- Carries both arms of a toy robot and lets each be posed by hand.
- Datum: the torso's centre plane, measured along the rod.
- Torso walls: 0.25 thick, outer faces at ±23, holes 1.6. The rod goes in while the torso's back is open, so the inside can be reached.
- Outside each wall sits a coil spring, 3 across with a 2.1 bore. It presses the arm's inner plate outward with 8 N and the wall inward with the same force.
- Arm plates: 0.25 thick, outer faces at ±28.75, holes 1.6. They must be stopped there.
- A hollow arm shell, 6.5 deep inside, is closed over each end afterwards.
- The thin walls must not be pushed in.
- 2,000 a year, indoors.

The rod is a pivot and a tie at once. A 1.5 mm wire of hard-drawn C45, nickel-plated, runs in the 1.6 mm holes. At 8 N its tension is only 8 / 1.77 ≈ 4.5 MPa.

It has to pass plain through walls, springs and plates, so every stop is squeezed out of the wire afterwards. That saves collars and clips. Flattened to 0.7 mm, the wire spreads to 2.5 mm and can no longer pass a 1.6 mm hole.

The ends are flattened from 28.75 mm outward, over 2.2 mm, which fits inside the arm shells. Each plate rubs on this shoulder and keeps its pose. A second pinch, 1.5 mm long, sits right behind each wall. It takes the spring's 8 N in place of the thin sheet, and its rubbing also brakes the rod.

CAD program (CadQuery, mm):

```python
"""Shoulder rod."""

from math import pi
import cadquery as cq

TIN = 0.25
TORSO_W = 46
WIRE_D = 1.5
ROD_FLAT_T, ROD_FLAT_L = 0.7, 2.2  # flattened ends of hard-drawn wire
ROD_PINCH_T, ROD_PINCH_L = 0.7, 1.5  # a pinch behind each wall takes the spring's thrust and brakes the rod
SHOULDER_GAP = 5.5
ARM_X = TORSO_W / 2 + SHOULDER_GAP + TIN  # rim of the arm shell
SIDES = (1, -1)
ROD_FLATS = [(ARM_X, ROD_FLAT_L, ROD_FLAT_T), (TORSO_W / 2 - TIN - ROD_PINCH_L, ROD_PINCH_L, ROD_PINCH_T)]
flattened = True

rod = cq.Workplane("XY").cylinder(2 * (ARM_X + ROD_FLAT_L), WIRE_D / 2)
for start, length, thickness in ROD_FLATS if flattened else ():
    for side in SIDES:
        place = cq.Workplane("XY", origin=(0, 0, side * (start + length / 2)))
        rod = rod.cut(place.cylinder(length, WIRE_D))
        rod = rod.union(place.box(pi * WIRE_D**2 / 4 / thickness, thickness, length))

result = rod
```
